Needed: 32,000 a year of a holder that joins a landing leg to the frame of a spraying drone. The leg is a 22 mm aluminium tube with 2 mm walls, straight for 67 mm from its end. Its axis runs parallel to a flat frame face, 15 mm off it. The frame behind that face offers 16 mm of cast aluminium wherever threads are wanted. In a hard landing on one leg the holder takes 480 N along the tube and 29 N m that tries to swing the leg away from the frame. Customers replace broken legs themselves with hex keys, after seasons of mud and washing.

Every feature but the holes runs along the leg, so the socket is a length of 6063 extrusion. At 32,000 pieces of 44 mm, about 1.4 km a year, a die pays.

The section is a sleeve on a flat foot. Its 22.3 mm bore sits 15 mm above the face, with at least 2.8 mm of metal round it. The foot is 48 mm wide and 6 mm thick, and an M4 screw goes through each corner of a 38 x 34 mm pattern. The 480 N runs 15 mm off the face, so it adds 7.2 N m to the 29. Swinging about the foot's end, 36.2 N m pulls the far pair with 36,200 / 39 / 2 = 464 N each, light work for M4.

A 5.2 mm hole through the middle takes an M5 bolt that crosses sleeve and tube and threads into the frame. It stops the leg sliding: 480 N on two 2 mm tube walls is 24 MPa. With the bolt and the four screws out, the socket comes away with the leg. The outside ends in a flat for the bolt's head.

The model, in OpenSCAD:

```openscad
// Leg socket.

$fn = 96;

eps = 1;
M4_CLEAR = 4.5;
SKID_D = 22;
SOCKET_AXIS = 15;
SOCKET_L = 44;
SOCKET_WING = 24;
SOCKET_WING_T = 6;
SOCKET_FLAT = 29.5;
SOCKET_SCREWS = [for (u = [-19, 19], v = [-17, 17]) [u, v]];  // across and along the leg

function unit(v) = v / norm(v);

// The arc that rounds corner (x, y, radius) between its neighbours
function rounded(before, corner, after) =
    let (
        p = [corner.x, corner.y],
        r = corner.z,
        a = unit(p - [before.x, before.y]),
        b = unit([after.x, after.y] - p),
        turn = atan2(a.x * b.y - a.y * b.x, a * b),
        side = sign(turn),
        reach = r * tan(abs(turn) / 2),
        centre = p - a * reach + side * r * [-a.y, a.x],
        start = atan2(a.y, a.x) - 90 * side,
        steps = ceil($fn * abs(turn) / 360)
    )
    [for (i = [0 : steps]) centre + r * [cos(start + turn * i / steps), sin(start + turn * i / steps)]];

// A face on corners (x, y, radius) that run anticlockwise
module outline(corners) {
    n = len(corners);
    polygon([
        for (i = [0 : n - 1])
            each rounded(corners[(i + n - 1) % n], corners[i], corners[(i + 1) % n])
    ]);
}

// A hole drilled along +y from the face at y = 0
module drill(u, v, d, depth) {
    translate([u, -eps, v])
        rotate([-90, 0, 0])
            cylinder(d = d, h = depth + eps);
}

SOCKET_HALF = [
    [SOCKET_WING, 0, 1],
    [SOCKET_WING, SOCKET_WING_T, 1],
    [14, SOCKET_WING_T, 1],
    [14, 21, 6],
    [6, SOCKET_FLAT, 3]
];
SOCKET_SECTION = concat(
    SOCKET_HALF,
    [for (i = [len(SOCKET_HALF) - 1 : -1 : 0]) [-SOCKET_HALF[i].x, SOCKET_HALF[i].y, SOCKET_HALF[i].z]]
);
SOCKET_BORE = SKID_D + 0.3;

module socket() {
    difference() {
        linear_extrude(height = SOCKET_L, center = true)
            outline(SOCKET_SECTION);

        translate([0, SOCKET_AXIS, 0])
            cylinder(d = SOCKET_BORE, h = SOCKET_L + 2 * eps, center = true);

        for (s = SOCKET_SCREWS)
            drill(s.x, s.y, M4_CLEAR, SOCKET_WING_T + 1);
        drill(0, 0, 5.2, SOCKET_FLAT + 1);
    }
}

socket();
```
